- Fixed foot of a six-axis robot arm. Datum: turning axis, sole at z = 0.
- Sole: eight M24 bolts, 130 kN each, at (±345, ±240) and (±240, ±345); two 20 mm pins at (293, 293) and (-293, -293).
- Top: gear unit with a 336 mm spigot, end face at z = 260, held by twelve M16 screws from below on a 290 mm circle. A 90 mm cable tube stands in the middle. The unit's oil reaches this joint round the tube: a 250 x 3 mm O-ring seals it, and it is drained through a plugged hole in this part's side.
- Rear: a sliding end stop at x = -285 runs in two 12 mm steel links. The lower link lies with its top at z = 257 and pushes sideways, either way, with 90 kN. The upper one hangs under a lid at z = 328 and pushes as hard.
- Behind x = -365: a connector box, 380 wide, 284 high, fed with cables from inside.
- Torque: 15 kN m in service, 51 kN m in a crash.
- Lifted by 160 x 60 mm forks.
- 1,500 a year.

A hollow body with a tower, a cable way and fork slots suits sand casting, and ductile iron takes the crash without cracking. One core forms the inside.

The foot is 830 mm across with cut corners. Only four corner pads are milled, not the whole sole. At a friction of 0.15 the bolts hold 8 x 130 kN x 0.15 x 0.42 m = 66 kN m, above the 51 of a crash.

A cone carries the load from the foot up to a 390 mm neck. Its deck is 32 mm thick, faced below for the M16 heads and recessed 6 mm above for the spigot.

The rear tower rises to z = 328 and takes the lid on four M10 threads and two 16 mm pin holes. The lower link lies in a milled seat, 12 mm deep. Its shoulders bear the 90 kN with an estimated 230 MPa, still to be tested, against the iron's 320.

Two slots of 186 x 84 mm take the forks.

The part in build123d (millimetres):

```python
"""Base."""

from collections import namedtuple
from functools import cache
from math import cos, radians, sin, tan
from build123d import *

Gear = namedtuple("Gear", "module teeth backlash addendum", defaults=[0.04, 1])
Reducer = namedtuple("Reducer", "flange_d flange_t spigot back pcd screw count carrier out_pcd out_count bore pin_r pins throw sun planet")
STOCK, DRAFT = 3, 2  # machining stock and draft of the castings
CORD = 3
CORD_ROOM = 2.3
EDGE_BREAK = (0.5, 45)
PITCH = {3: 0.5, 4: 0.7, 5: 0.8, 6: 1, 8: 1.25, 10: 1.5, 12: 1.75, 16: 2, 20: 2.5, 24: 3}
CLEAR = {3: 3.4, 4: 4.5, 5: 5.5, 6: 6.6, 8: 9, 10: 11, 12: 13.5, 16: 17.5, 24: 26}
TOOLING_D = 7  # holes by which a casting is screwed to its fixture
FOOT, FOOT_FLAT, FOOT_T, PAD_T = 830, 440, 30, 10
ANCHORS = [(sx * x, sy * y) for x, y in ((345, 240), (240, 345)) for sx in (1, -1) for sy in (1, -1)]
FOOT_PINS = [(293, 293), (-293, -293)]
FOOT_PIN = (20, 80)
CONE_R, CONE_TOP_R, CONE_Z, BASE_NECK_R, BASE_H, BASE_DECK, BASE_WALL = 355, 225, 232, 195, 260, 32, 12
WING_FOOT, WING_TOP, WING_Z = (400, 812), (215, 780), 212
FORK_SLOT, FORK_SLOT_Y, FORK_SLOT_Z = (186, 84), 285, 146
TOWER_X, TOWER_W, TOWER_H, TOWER_WALL, TOWER_DRAFT = -365, 360, 328, 38, 1
TRAIL_X = -285
TRAIL_D = 25
TRACK_Z = BASE_H - STOCK
LID_L = 148  # length of the lid, forward from TOWER_X
LID_PIN = (16, 40)
LID_PIN_SEAT = 24
CRASH_T, CRASH_STRAP, CRASH_PLAY = 12, 6, 0.3  # thickness, width of a strap, play a side
CRASH_SHOULDER, CRASH_EAR, CRASH_ROOT_R, CRASH_EAR_R = 100, 36, 4, 11  # the seat's shoulders, from its middle: along, across; their radii
CRASH_SCREW = (46, 140)
DRAIN_R, DRAIN_Z = 118, 248
BOX_HEIGHT = 279
BOX_FLOOR = 35
PILOT = 6
DECK_RING = 250
A1_REDUCER = Reducer(480, 78, 400, 10, 444, 16, 18, 336, 290, 12, 112, 178, 60, 2, Gear(2, 60, 0.3), Gear(2, 51, 0.3))
CABLE_TUBE_D = 90
UP = (Align.CENTER, Align.CENTER, Align.MIN)
DOWN = (Align.CENTER, Align.CENTER, Align.MAX)
WAYS = {"+X": (1, 0, 0), "-X": (-1, 0, 0), "+Y": (0, 1, 0), "-Y": (0, -1, 0), "+Z": (0, 0, 1), "-Z": (0, 0, -1)}
MIDDLE = ((0, 0),)
Cut = namedtuple("Cut", "kind face spots size depth inner pitch lead", defaults=[0, 0, EDGE_BREAK])


def on(way, x=0, y=0, z=0):
    """The face through a point that looks that way."""
    return Plane((x, y, z), x_dir=(0, 1, 0) if "X" in way else (1, 0, 0), z_dir=WAYS[way])


def polar(r, angle, x=0, y=0):
    return x + r * cos(radians(angle)), y + r * sin(radians(angle))


def ring(pcd, count, start=None):
    """A bolt circle; it straddles the x axis unless a start angle is given."""
    return [polar(pcd / 2, (180 / count if start is None else start) + 360 * k / count) for k in range(count)]


def grid(dx, dy, x=0, y=0):
    return [(x + sx * dx / 2, y + sy * dy / 2) for sx in (-1, 1) for sy in (-1, 1)]


def faced(face, size, opening=0, spots=MIDDLE, stock=STOCK):
    """A flat seat, round or (length, width), from which the stock is milled."""
    return Cut("face", face.offset(stock + 1), spots, size, stock + 1, opening)


def bored(face, d, depth, rough=0, spots=MIDDLE):
    """An H7 seat with a lead-in; rough is the hole that is there before."""
    return Cut("bore", face, spots, d, depth, rough)


def pocketed(face, d, depth, rough=0, spots=MIDDLE):
    return Cut("pocket", face, spots, d, depth, rough)


def drilled(face, d, depth, spots=MIDDLE, pilot=0):
    return Cut("drill", face, spots, d, depth, pilot)


def reamed(face, d, depth, spots=MIDDLE):
    return Cut("ream", face, spots, d, depth)


def tapped(face, thread, depth, spots=MIDDLE):
    return Cut("tap", face, spots, thread, depth, pitch=PITCH[thread])


def oil_port(face, wall, spots=MIDDLE):
    """Drilled through the wall and tapped M10 x 1, for a taper plug to DIN 906."""
    return Cut("tap", face, spots, 10, 12, wall, 1)


def core_depth(cut):
    return max(cut.inner, cut.depth + 2 * cut.pitch)


def machine(cuts):
    """Takes the seats and holes out of the part that is being built."""
    tools = []
    for cut in cuts.values():
        with BuildPart() as tool:
            if cut.kind == "slot":
                with BuildSketch():
                    SlotCenterPoint((Vector(cut.spots[0]) + Vector(cut.spots[1])) / 2, cut.spots[1], cut.size)
                extrude(amount=-cut.depth)
            elif isinstance(cut.size, tuple):
                Box(*cut.size, cut.depth, align=DOWN)
                if cut.kind == "face":
                    fillet(tool.edges().filter_by(Axis.Z), 10)
            else:
                Cylinder(cut.size / 2, cut.depth, align=DOWN)
            if cut.kind == "tap":
                Cylinder((cut.size - cut.pitch) / 2, core_depth(cut), align=DOWN)
            if cut.kind == "tap" and cut.inner:
                with Locations((0, 0, -cut.inner)):
                    Cone(0, (cut.size - cut.pitch) / 2, 0.18 * (cut.size - cut.pitch), align=DOWN)
            if cut.kind == "drill" and cut.inner:
                with Locations((0, 0, -cut.depth)):
                    Cone(cut.inner / 2, cut.size / 2, 0.3 * (cut.size - cut.inner), align=DOWN)
            if cut.kind == "ream":
                Cylinder(cut.size / 2 - 0.1, cut.depth + 1, align=DOWN)
            if cut.kind in ("bore", "notch"):
                length, slope = cut.lead[0], tan(radians(cut.lead[1]))
                Cone(cut.size / 2 - 0.5 * slope, cut.size / 2 + length * slope, length + 0.5, align=DOWN)
        tools += [cut.face.location * Pos(*spot) * tool.part for spot in (MIDDLE if cut.kind == "slot" else cut.spots)]
    add(tools, mode=Mode.SUBTRACT)


def disc(d, start, end, bore=0, spots=MIDDLE, face=Plane.XY, mode=Mode.ADD):
    """A round boss or ring between two heights over a face."""
    with BuildSketch(face.offset(start)) as section:
        with Locations(*spots):
            Circle(d / 2)
            if bore:
                Circle(bore / 2, mode=Mode.SUBTRACT)
    extrude(section.sketch, end - start, mode=mode)


def pad(face, size, height, corner=8, turned=0, mode=Mode.ADD):
    """A cast pad that has this size at the face and grows by the draft behind it."""
    grow = height * tan(radians(DRAFT))
    with BuildPart() as block:
        with BuildSketch(Plane.XY.offset(-height)):
            RectangleRounded(size[0] + 2 * grow, size[1] + 2 * grow, corner + grow, rotation=turned)
        extrude(amount=height, taper=DRAFT)
    with Locations(face.location):
        add(block.part, mode=mode)


TOWER_FACE = on("-X", TOWER_X, 0, BOX_FLOOR).rotated((0, TOWER_DRAFT, 0))
BOX_MOUNTS = [(s * y, z) for y, z in ((160, -24), (105, 24 - BOX_HEIGHT)) for s in (-1, 1)]
EARTH_AT = (160, -130)
TOWER_SCREWS = [(TOWER_X + TOWER_WALL / 2 + 3, y) for y in (-140, -50, 50, 140)]
TOWER_PINS = [(TOWER_SCREWS[0][0], y) for y in (-95, 95)]
CRASH_SCREWS = [(TRAIL_X + CRASH_SCREW[0], s * CRASH_SCREW[1]) for s in (1, -1)]
CRASH_SLOT, CRASH_ROOM = TRAIL_D + 2 * CRASH_PLAY, (TOWER_X + LID_L + 2 - TRAIL_X, TOWER_W / 2 + CRASH_EAR_R + 1)
FOOT_TOOLING = [(388, 0), *grid(790, 400)]
BASE_CUTS = {
    "foot pads": faced(on("-Z"), (215, 215), spots=grid(620, 620)),
    "anchor holes": pocketed(on("-Z"), CLEAR[24], FOOT_T + 1, spots=ANCHORS),
    "pin holes": reamed(on("-Z"), FOOT_PIN[0], FOOT_T + 1, [(x, -y) for x, y in FOOT_PINS]),
    "bolt seat": faced(on("-Z", z=BASE_H - BASE_DECK), 330, 80),
    "reducer face": faced(on("+Z", z=BASE_H + PILOT), 2 * BASE_NECK_R + 8, 80),
    "reducer seat": bored(on("+Z", z=BASE_H + PILOT), A1_REDUCER.carrier, PILOT, 80),
    "O-ring seat": pocketed(on("+Z", z=BASE_H), DECK_RING + 2 * CORD, CORD_ROOM, 80),
    "tube seat": bored(on("+Z", z=BASE_H - CORD_ROOM), CABLE_TUBE_D, BASE_DECK - 1, 80),
    "carrier holes": drilled(on("+Z", z=BASE_H), CLEAR[16], BASE_DECK + 1, ring(A1_REDUCER.out_pcd, A1_REDUCER.out_count)),
    "anchor seats": pocketed(on("+Z", z=FOOT_T), 48, 2, CLEAR[24], ANCHORS),
    "tower top": faced(on("+Z", TOWER_X + TOWER_WALL / 2, 0, TOWER_H), (TOWER_WALL + 16, TOWER_W + 10)),
    "lid threads": tapped(on("+Z", z=TOWER_H), 10, 23, TOWER_SCREWS),
    "stop face": faced(on("+Z", -261, 0, TRACK_Z), (120, TOWER_W + 24)),
}
BASE_LINK_SEAT = on("+Z", TRAIL_X, 0, TRACK_Z)
BASE_TOOLING = {"tooling holes": drilled(on("+Z", z=FOOT_T), TOOLING_D, FOOT_T + 5, FOOT_TOOLING)}
BASE_HOLES = {
    "lid pin holes": reamed(on("+Z", z=TOWER_H), LID_PIN[0], LID_PIN_SEAT, TOWER_PINS),
    "link threads": tapped(on("+Z", z=TRACK_Z - CRASH_T), 6, 10, CRASH_SCREWS),
    "box threads": tapped(TOWER_FACE, 8, 18, BOX_MOUNTS),
    "earth thread": tapped(TOWER_FACE, 8, 18, [EARTH_AT]),
    "drain well": drilled(on("+Z", DRAIN_R, 0, BASE_H - CORD_ROOM), 8, BASE_H - CORD_ROOM - DRAIN_Z),
    "drain hole": oil_port(on("+X", BASE_NECK_R + 1.5, 0, DRAIN_Z), BASE_NECK_R - DRAIN_R + 6),
}


@cache
def base_skin():
    a, b = FOOT / 2, FOOT_FLAT / 2
    with BuildPart() as skin:
        with BuildSketch(Plane.XY.offset(FOOT_T - 5)):
            RectangleRounded(*WING_FOOT, 30)
        with BuildSketch(Plane.XY.offset(WING_Z)):
            RectangleRounded(*WING_TOP, 30)
        loft(ruled=True)
        fillet(skin.edges().group_by(Axis.Z)[-1], 16)
        with BuildSketch(Plane.XZ) as cone:
            Polygon((0, FOOT_T - 5), (CONE_R, FOOT_T - 5), (CONE_TOP_R, CONE_Z), (BASE_NECK_R + 2, CONE_Z + 4), (BASE_NECK_R, BASE_H + PILOT + STOCK), (0, BASE_H + PILOT + STOCK), align=None)
            fillet(cone.vertices().filter_by_position(Axis.Y, CONE_Z, CONE_Z + 5), 12)
        revolve(axis=Axis.Z)
        with BuildSketch(Plane.XY.offset(PAD_T)) as foot:
            Rectangle(FOOT, FOOT)
            chamfer(foot.vertices(), a - b)
            fillet(foot.vertices(), 60)
        extrude(amount=FOOT_T - PAD_T, taper=DRAFT)
        with BuildSketch(Plane.XY.offset(PAD_T)) as pads:
            with PolarLocations(0, 4):
                Polygon((b - 12, b - 12), (a - 8, b - 12), (a - 8, b - 2), (b - 2, a - 8), (b - 12, a - 8), align=None)
        extrude(amount=-PAD_T - STOCK, taper=DRAFT)
        pad(on("+Z", TOWER_X + 70, 0, BASE_H), (180, TOWER_W), BASE_H - FOOT_T + 5, 14)
        pad(on("+Z", TOWER_X + TOWER_WALL / 2 - 8, 0, TOWER_H + STOCK), (TOWER_WALL + 16, TOWER_W - 10), TOWER_H - BASE_H + 10)
        with BuildSketch(Plane.XZ):
            edge = [(TOWER_X + (z - BOX_FLOOR) * tan(radians(TOWER_DRAFT)), z) for z in (FOOT_T, TOWER_H + 10)]
            Polygon(*edge, *((TOWER_X - 60, z) for _, z in edge[::-1]), align=None)
        extrude(amount=TOWER_W, both=True, mode=Mode.SUBTRACT)
    return skin.part


@cache
def base_room():
    roof = BASE_H - BASE_DECK - STOCK
    with BuildPart() as room:
        with BuildSketch(Plane.XY.offset(FOOT_T)):
            RectangleRounded(WING_FOOT[0] - 2.7 * BASE_WALL, WING_FOOT[1] - 2 * BASE_WALL, 20)
        with BuildSketch(Plane.XY.offset(WING_Z - BASE_WALL - 2)):
            RectangleRounded(WING_TOP[0] - BASE_WALL, WING_TOP[1] - 2 * BASE_WALL, 20)
        loft(ruled=True)
        with Locations((0, 0, FOOT_T)):
            Cone(CONE_R - 1.5 * BASE_WALL, CONE_TOP_R - 1.5 * BASE_WALL, roof - FOOT_T, align=UP)
        with BuildSketch(on("-X", TOWER_X - 10, 0, (FOOT_T + roof + 10) / 2)):  # cable way to the connector box
            RectangleRounded(TOWER_W - 76, roof + 10 - FOOT_T, 20)
        extrude(amount=-160)
        with BuildSketch(Plane.XY.offset(-10)):
            Circle(CONE_R - 70)
            with Locations((TOWER_X + 160, 0)):
                Rectangle(FOOT, FOOT, align=(Align.MAX, Align.CENTER), mode=Mode.SUBTRACT)
        extrude(amount=FOOT_T + 15)
        with BuildSketch(Plane.YZ):  # fork-lift slots
            with Locations((FORK_SLOT_Y, FORK_SLOT_Z), (-FORK_SLOT_Y, FORK_SLOT_Z)):
                RectangleRounded(*FORK_SLOT, 16)
        extrude(amount=270, both=True)
        disc(CABLE_TUBE_D - 2 * STOCK, roof - 5, BASE_H + 20)
    return room.part


def link_seat():
    """The seat of a crash link: a groove for the straps, and at each end a room for the head, open to the side."""
    x, (inner, end) = CRASH_SLOT / 2 + CRASH_STRAP + CRASH_PLAY, CRASH_ROOM
    half = [(x, CRASH_SHOULDER), (inner, CRASH_SHOULDER), (inner, end), (-CRASH_EAR, end), (-CRASH_EAR, CRASH_SHOULDER), (-x, CRASH_SHOULDER)]
    with BuildSketch() as seat:
        Polygon(*half, *((u, -v) for u, v in half[::-1]), align=None)
        fillet([corner for corner in seat.vertices() if abs(corner.X) > x + 1], CRASH_EAR_R)
        fillet([corner for corner in seat.vertices() if abs(corner.X) < x + 1], CRASH_ROOT_R)
    return seat.sketch


with BuildPart() as base:
    add(base_skin())
    add(base_room(), mode=Mode.SUBTRACT)
    extrude(BASE_LINK_SEAT * link_seat(), -CRASH_T, mode=Mode.SUBTRACT)
    machine(BASE_TOOLING | BASE_CUTS | BASE_HOLES)

result = base.part
```
